Two 45 × 68 × 12 mm angular-contact bearings work in tandem at the nose of a 42,000 rpm spindle, and a stationary part must hold their outer rings 12 mm apart and deliver oil-air to both. It sits in the same 68 mm bore as the bearings and passes on about 510 N, half of the 1,020 N preload, besides the front cover's clamping force; with the first bearing's rear face as zero, oil-air enters through a 4.2 mm hole in that bore at 6 mm, and each bearing wants it between its inner ring, 52.7 mm across, and its cage, which starts at about 55 mm. A rotating spacer, 50 mm across and also 12 mm long, turns inside it, the outer rings offer flat faces from 62.5 mm diameter outwards, and 300 parts are needed a year.

In a tandem pair the two spacers' lengths decide how the bearings share the load, so this ring must match the inner one and have parallel faces. It is turned from 100Cr6, drilled, hardened and ground.

The outside is 67.9 mm, loose in the 68 mm bore, so the ring lies flat against the bearings. A groove 3 mm wide round the middle collects the oil-air whichever way the ring is turned. From it a 2 mm hole leads inwards to a 1 mm drilling parallel to the axis at 26.9 mm radius, which opens as a jet towards each bearing and blows between inner ring and cage. It spans 26.4 to 27.4 mm radius, clear of the inner ring at 26.35 mm and of the cage, which starts at 27.5 mm. A 1.2 mm drilling is too wide for that gap: at 27.2 mm radius it reaches out to 27.8 mm, and 0.3 mm of its width blows on the cage.

The 51 mm bore clears the rotating spacer by 0.5 mm. Both ends are cut back 0.8 mm out to 62.4 mm diameter. Without that the inner rings, 52.7 mm across, would rub on the ring's faces.

The model, in FreeCAD:

```python
"""Front outer spacer."""

from math import radians, tan

import FreeCAD as App
import Part
from FreeCAD import Vector

EDGE = 0.4  # chamfer on turned edges

FRONT_OD = 68
FRONT_SPACER_L = 12
FRONT_JET_R = 26.9  # between inner ring and cage


def outer_spacer(od, length, bore, relieved):
    """Its faces touch the outer rings only; oil-air goes from the groove to a jet at each side."""
    outside, inside, relief = (od - 0.1) / 2, bore / 2, relieved / 2
    floor = od / 2 - 1
    low, high = length / 2 - 1.5, length / 2 + 1.5
    points = [
        # outside, with the groove
        (outside - EDGE, 0),
        (outside, EDGE),
        (outside, low),
        (floor, low),
        (floor, high),
        (outside, high),
        (outside, length - EDGE),
        (outside - EDGE, length),
        # bore, relieved at both ends
        (relief + 0.2, length),
        (relief, length - 0.2),
        (relief, length - 0.8),
        (inside + EDGE, length - 0.8),
        (inside, length - 0.8 - EDGE),
        (inside, 0.8 + EDGE),
        (inside + EDGE, 0.8),
        (relief, 0.8),
        (relief, 0.2),
        (relief + 0.2, 0),
    ]
    wire = Part.makePolygon([Vector(r, 0, z) for r, z in points + points[:1]])
    return Part.Face(wire).revolve(Vector(0, 0, 0), Vector(0, 0, 1), 360)


def point_length(d, angle=140):
    return d / 2 / tan(radians(angle / 2))


piece = outer_spacer(FRONT_OD, FRONT_SPACER_L, 51, 62.4)

# jets, one to each side
jets = Part.makeCylinder(0.5, FRONT_SPACER_L, Vector(FRONT_JET_R, 0, 0))
piece = piece.cut(jets)

# radial feed from the groove into the jets, with its drill point
inner = FRONT_JET_R - 0.2
outer = FRONT_OD / 2 - 0.5  # starts in the open groove
inward = Vector(-1, 0, 0)
feed = Part.makeCylinder(1, outer - inner, Vector(outer, 0, FRONT_SPACER_L / 2), inward)
point = Part.makeCone(1, 0, point_length(2, 118), Vector(inner, 0, FRONT_SPACER_L / 2), inward)
piece = piece.cut(feed.fuse(point))

result = piece
Part.show(result)
```
